Between a robot's shoulder reducer and its lower arm, two cables of 13 and 8 mm loop round a turning hub 152 across; this fixed part shields them from weld sparks and also stops the arm. It stands on the reducer's flange (level 0, 190 across, sixteen M8 holes on 175 with the upright midway between two, body 160) and must stay clear of the arm's face at level 116, while the cables come up at 45° from below and behind. The arm carries a rubber buffer, 46 across, at radius 142 and 9° ahead of the arm's line, between levels 91.5 and 114.5; it has to be met about 4° after the arm passes 110° back or 155° forward from upright, with the drive's 2500 N m behind it. Two neighbours stand still with the part, and it must clear them: the turntable's deck, 218 below the hub's axis, and a cable cover, which begins 115 behind that axis and reaches level 87. Yearly need: 300.

The stop asks for strength: 2500 / 0.105 = 23.8 kN at the buffer on the front flank, whose slant brings the push to 105 from the axis, and some 18 kN on the rear one. A sheet shield would need a separate stop, so I cast both as one piece in ductile iron, on a core.

The shield is a ring with walls of about 6, up to 227 across, that ends 3 short of the arm. Round the hub it leaves some 30 for the cables. Below and behind hangs a solid bowl, about 25 thick, whose two flanks meet the buffer at either end of the swing.

The foot is a 10 mm flange that goes under the heads of the reducer's own sixteen M8, so no extra screws are needed. At 30 kN each they hold 16 x 30 x 0.12 x 0.0875 = 5 kN m, twice the stop's moment. But the push also shoves the foot sideways: the worst screw's share is 2.5 / (16 x 0.0875) + 23.8 / 16 = 3.3 kN, against 30 x 0.12 = 3.6 kN. The foot holds, with a tenth in hand, so these screws need their full torque.

A window of 69 x 31 at the lowest point lets the cables in, and a thread in the bowl's back holds their clamp.

The model, in CadQuery:

```python
"""Shoulder guard, drawn about the shoulder's axis J2, which is y; x looks forward and z up. The brief's level 0 is y = -44, and its levels rise toward -y."""

import math
import cadquery as cq

PITCH = {3: 0.5, 4: 0.7, 5: 0.8, 6: 1, 8: 1.25, 10: 1.5, 12: 1.75, 16: 2}  # metric coarse
CLEAR = {3: 3.4, 4: 4.5, 5: 5.5, 6: 6.6, 8: 9, 10: 11, 12: 13.5}  # clearance holes
LEAD = 0.5  # lead-in chamfer of bores, spigots and shaft ends
DRAFT = 1.5  # of cast walls, degrees
STOCK = 3  # on cast faces that are machined


def polar(radius, angle, about=(0, 0)):
    return about[0] + radius * math.cos(math.radians(angle)), about[1] + radius * math.sin(math.radians(angle))


def spin(points):
    """Revolves an outline through corners (radius, level, corner radius) about y; it starts and ends on the axis."""
    profile = cq.Workplane("XY").moveTo(*points[0])
    for before, here, after in zip(points, points[1:], points[2:]):
        if len(here) == 2:
            profile = profile.lineTo(*here)
            continue
        corner = cq.Vector(*here[:2])
        come = (corner - cq.Vector(*before[:2])).normalized()
        go = (cq.Vector(*after[:2]) - corner).normalized()
        reach = here[2] * math.tan(come.getAngle(go) / 2)
        first, last = corner - come * reach, corner + go * reach
        profile = profile.lineTo(first.x, first.y).tangentArcPoint((last.x, last.y), relative=False)
    return profile.lineTo(*points[-1]).close().revolve(360, (0, 0, 0), (0, 1, 0))


# The reducer's flange and case, and the screws that hold them
FLANGE_THICK, FLANGE_PCD, CASE_BODY = 24, 175, 160
CASE_SCREWS = 16
CASE_SCREW = 8
J2_SEAT = -20
CASE_LEVEL = J2_SEAT - FLANGE_THICK - 10  # the screw heads bear here
ARM_IN = -160
GUARD_FACE, GUARD_PART, GUARD_SEAT = ARM_IN + 3, -132, J2_SEAT - FLANGE_THICK
GUARD = [(0, GUARD_FACE), (113, GUARD_FACE), (113.7, GUARD_PART), (112.8, -100, 20), (102.6, -66, 20), (102, GUARD_SEAT + STOCK), (0, GUARD_SEAT + STOCK)]
GUARD_ROOM = [(0, GUARD_FACE - 1), (107.5, GUARD_FACE - 1), (106, -100, 14), (96.4, -68, 20), (96, CASE_LEVEL - STOCK), (70.5, CASE_LEVEL - STOCK), (70, -40), (0, -40)]
GUARD_BOWL = [(-90, -133, 83), (6, -100, 17)]  # solid iron: its two flanks are J2's stops
ENTRY_AT = (-38, -130)
ENTRY_SLOPE = 45
ENTRY_WINDOW = (-45, 24)
CLAMP_HIGH, CLAMP_ASIDE = 35, 23  # of a twin clamp: its height, and how far its screw lies from the cables
CLAMP_SCREW, CLAMP_LENGTH = 5, 45
CLAMP_AT = polar(CLAMP_ASIDE, ENTRY_SLOPE + 90, ENTRY_AT)


def guard_body():
    (u0, v0, r0), (u1, v1, r1) = GUARD_BOWL
    big, small = (u0, v0), (u1, v1)
    along = math.degrees(math.atan2(v1 - v0, u1 - u0))
    spread = math.degrees(math.acos((r0 - r1) / math.dist(big, small)))
    bowl = (
        cq.Workplane("XZ", origin=(0, GUARD_PART, 0))
        .moveTo(*polar(r0, along - spread, big))
        .lineTo(*polar(r1, along - spread, small))
        .threePointArc(polar(r1, along, small), polar(r1, along + spread, small))
        .lineTo(*polar(r0, along + spread, big))
        .threePointArc(polar(r0, along + 180, big), polar(r0, along - spread, big))
        .close()
        .extrude(GUARD_PART - GUARD_FACE - 1, taper=DRAFT)
        .faces("<Y").edges().fillet(15)
    )
    return bowl.union(spin(GUARD))


def guard_room():
    start, end = ENTRY_WINDOW
    window = (  # cable window
        cq.Workplane("XY")
        .box(end - start, 31, 37)
        .edges("|X").fillet(6)
        .translate(((start + end) / 2, -111.5, -103.5))
    )
    return spin(GUARD_ROOM).union(window)


def level(y):
    """A workplane at level y that looks toward -y, with x and z as its axes."""
    return cq.Workplane("XZ", origin=(0, y, 0))


guard = guard_body().cut(guard_room())

# screw face
guard = guard.cut(level(CASE_LEVEL).circle(190 / 2).extrude(STOCK + 1))

# seat
guard = guard.cut(level(GUARD_SEAT).circle(208 / 2).extrude(-STOCK - 1))

# case screw holes
guard = guard.cut(
    level(GUARD_SEAT)
    .polarArray(FLANGE_PCD / 2, 11.25, 360, CASE_SCREWS)
    .circle(CLEAR[CASE_SCREW] / 2)
    .extrude(GUARD_SEAT - CASE_LEVEL)
)

# pilot
pilot = (CASE_BODY + 0.1) / 2
guard = guard.cut(level(GUARD_SEAT).circle(pilot).extrude(GUARD_SEAT - CASE_LEVEL + STOCK + 1))
guard = guard.cut(level(GUARD_SEAT).circle(pilot + LEAD).extrude(LEAD, taper=45))

# guard clamp screw threads
pitch = PITCH[CLAMP_SCREW]
depth = CLAMP_LENGTH + math.ceil(1.5 * pitch) - CLAMP_HIGH
guard = guard.cut(level(GUARD_PART).pushPoints([CLAMP_AT]).circle(CLAMP_SCREW / 2).extrude(depth))
# the tapping drill goes three pitches further
guard = guard.cut(level(GUARD_PART - depth).pushPoints([CLAMP_AT]).circle((CLAMP_SCREW - pitch) / 2).extrude(3 * pitch))

result = guard
```
